A network card slides into a switch bay on an open tray. This part guides its top, braces the tray's front wall and carries earth springs. Sizes in mm: x from the middle, y back from the face, z up from its lower edge.
- Front wall: rear face at y 3.5, top at z 39. Two M3 screws come through it at x ±25, z 31.5.
- Board: top at z 7.8, with M3 screws at x ±24.5, y 150.
- Four springs, 10 wide, at x ±6.2 and ±23.7 grip a 1 mm edge from y 8 to 16, top at z 39. Their hooks need 1.5 mm in front of it.
- Two bezel hooks, 3.6 wide, at x ±15 catch at y 8 from below, 0.5 mm high.
- Air holes to keep free: x ±19.5, z 26 to 33.2; x ±27.5, z 21 to 24.
- The bay is 62 wide here, its roof at z 40.6.
- Keep it light; 60,000 a year.

The top needs guiding at its sides only, so two arms do the work of a lid at a fraction of its mass. Bridge, header, arms, legs and feet are one progressive-die part in 1 mm galvanised steel, 61 mm wide for the 62 mm bay.

The arms stand on edge, 7 mm deep over most of their length, which makes them stiff up and down. Their ends turn inward at 45 degrees over 7 mm and give about 5 mm of lead-in on each side.

The header is cut out 40 mm wide round the upper air holes, and its lower edge at z 24.5 stays above the lower row. Plain sheet would give the M3 screws only two turns of thread; collars drawn 1.1 mm high make it four.

The feet lie on the board under its rear screws. Their 3.7 mm holes take up scatter between header and legs. Slots in the bridge take the springs' hooks and the bezel's catches.

CAD program (CadQuery, mm):

```python
"""Frame. Bridge and two arms, folded from a header that is screwed behind the tray's wall."""

from math import cos, radians, sin
import cadquery as cq

T, R = 1, 0.8
WALL_Y, TOP_Z, TRAY_Z = 2.5, 39, 2.2
VENT, VENT_PITCH, VENT_ROWS = 3, 4, ((31.7, 10), (27.5, 10), (22.5, 14))
ARM_X, ARM_L, ARM_H, ARM_ROOT = 30.5, 158, 7, (24.5, 34.5)
TIP_L, TIP_ANGLE, TIP_Z, LEG_W = 7, 45, 24.5, 8
TIE_X, TIE_Z, COLLAR_H = 25, 31.5, 1.1
CLIP_X, CLIP_W, CLIP_L, CLIP_SLOT = (-23.7, -6.2, 6.2, 23.7), 10, 8, 4.5
CLIP_SLOT_W = 1.5
M3 = 3
STANDOFF_L = 4
BOARD_T = 1.6
BOARD_Z = TRAY_Z + STANDOFF_L
DECK = BOARD_Z + BOARD_T
FOOT_X, FOOT_Y, FOOT_HOLE = 24.5, 150, 3.7
REAR_SCREWS = [(-FOOT_X, FOOT_Y), (FOOT_X, FOOT_Y)]
HOOK_X = 15
HOOK_W = 3.6
HOOK_Y = 8
HOOK_L = 2.6


def bent(points, t, radius):
    """Section of a sheet whose middle runs through the points, with one inside radius."""
    points = [cq.Vector(*p) for p in points]
    runs = [(b - a).normalized() for a, b in zip(points, points[1:])]
    normals = [cq.Vector(-d.y, d.x) for d in runs]
    corners = list(zip(normals, normals[1:]))
    mitres = [normals[0], *[(a + b) * (1 / (1 + a.dot(b))) for a, b in corners], normals[-1]]
    skins = {side: [p + m * (side * t / 2) for p, m in zip(points, mitres)] for side in (-1, 1)}
    section = cq.Sketch().polygon([*skins[-1], *reversed(skins[1]), skins[-1][0]])
    for side, skin in skins.items():
        for corner, (a, b) in zip(skin[1:], corners):
            r = radius if side * a.cross(b).z > 0 else radius + t
            section = section.vertices(cq.selectors.NearestToPointSelector(corner.toTuple())).fillet(r).reset()
    return section


def rounded(width, height, radius):
    """Rectangle with rounded corners, centred."""
    return cq.Sketch().rect(width, height).vertices().fillet(radius).reset()


def lean(start, length, angle):
    return start[0] + length * cos(radians(angle)), start[1] + length * sin(radians(angle))


y0 = WALL_Y + T
wall, flat, bridge_end = y0 + T / 2, y0 + T + R, y0 + CLIP_SLOT + CLIP_L
x, arm_z, (root_low, root_high) = ARM_X - T / 2, TOP_Z - ARM_H, ARM_ROOT
leg_front, leg_rear, knee = FOOT_Y - LEG_W / 2, FOOT_Y + LEG_W / 2, DECK + T + R
upper = [(leg_rear, knee), (leg_rear, TIP_Z), (ARM_L - 2, TIP_Z), (ARM_L - 2, TOP_Z), (bridge_end + 2.5, TOP_Z),
         (bridge_end + 1, TOP_Z - T - 0.2), (flat + 3, TOP_Z - T - 0.2), (flat + 2, root_high), (flat, root_high), (flat, root_low)]
lower = {-1: [(14, root_low), (52, arm_z), (135.5, arm_z), (135.5, 21.3), (leg_front, 21.3), (leg_front, knee)],
         1: [(8, root_low), (22, arm_z - 0.5), (52, arm_z), (141, arm_z), (leg_front, arm_z - 5), (leg_front, knee)]}

bridge = (
    cq.Workplane("YZ", origin=(-ARM_X, 0, 0))
    .placeSketch(bent([(wall, root_high + T), (wall, TOP_Z - T / 2), (bridge_end, TOP_Z - T / 2)], T, R))
    .extrude(2 * ARM_X)
)
header = (
    cq.Workplane("XY", origin=(0, 0, root_low))
    .placeSketch(bent([(-x, flat + 1), (-x, wall), (x, wall), (x, flat + 1)], T, R))
    .extrude(root_high - root_low)
)
neck = cq.Workplane("XY", origin=(0, wall, root_high)).box(2 * (ARM_X - 2 * T - R), T, T, centered=(True, True, False))
body = header.union(neck).union(bridge)

for side in (-1, 1):
    profile = (
        cq.Sketch()
        .polygon([*upper, *lower[side], upper[0]])
        .vertices(cq.selectors.BoxSelector((flat + 1, knee + 1, -1), (ARM_L - 3, TOP_Z + 1, 1)))
        .fillet(0.6)
        .reset()
    )
    arm = cq.Workplane("YZ", origin=(side * x - T / 2, 0, 0)).placeSketch(profile).extrude(T)
    # lead-in tip
    tip = (
        cq.Workplane("XY", origin=(0, 0, TIP_Z))
        .placeSketch(bent([(side * x, ARM_L - 2), (side * x, ARM_L), lean((side * x, ARM_L), TIP_L, 90 + side * TIP_ANGLE)], T, R))
        .extrude(TOP_Z - TIP_Z)
    )
    # foot
    foot = (
        cq.Workplane("XZ", origin=(0, leg_rear, 0))
        .placeSketch(bent([(side * x, knee + 1), (side * x, DECK + T / 2), (side * FOOT_X, DECK + T / 2)], T, R))
        .extrude(LEG_W)
    )
    body = body.union(arm).union(tip).union(foot)

body = body.edges().filter(lambda e: abs(e.Length() - T) < 0.01 and e.Center().y > ARM_L + 3).fillet(1.2)

screws = cq.Workplane("XY", origin=(0, 0, DECK)).pushPoints(REAR_SCREWS)
body = body.union(screws.circle(LEG_W / 2).extrude(T))
body = body.cut(screws.circle(FOOT_HOLE / 2).extrude(T))

ties = cq.Workplane("XZ", origin=(0, y0 + T + COLLAR_H, 0)).pushPoints([(-TIE_X, TIE_Z), (TIE_X, TIE_Z)])
body = body.union(ties.circle((M3 + T) / 2).extrude(COLLAR_H))
body = body.cut(ties.circle(M3 / 2).extrude(COLLAR_H + T))

# the header stays clear of the vents
z, count = VENT_ROWS[0]
vent_h = z + VENT / 2 + 0.2
body = body.cut(
    cq.Workplane("XZ", origin=(0, y0 + T, vent_h / 2))
    .placeSketch(rounded(count * VENT_PITCH, vent_h, 1))
    .extrude(T)
)

top = cq.Workplane("XY", origin=(0, 0, TOP_Z))
clip_slots = (
    top.pushPoints([(cx, y0 + CLIP_SLOT - CLIP_SLOT_W / 2) for cx in CLIP_X])
    .rect(CLIP_W + 0.4, CLIP_SLOT_W)
    .extrude(-3)
)
body = body.cut(clip_slots)
for start, length, radius in ((0, flat + 0.5, 0.4), (HOOK_Y, HOOK_L + 0.4, 0.2)):
    hook_slots = (
        top.pushPoints([(-HOOK_X, start + length / 2), (HOOK_X, start + length / 2)])
        .placeSketch(rounded(HOOK_W + 0.4, length, radius))
        .extrude(-3)
    )
    body = body.cut(hook_slots)

result = body
```
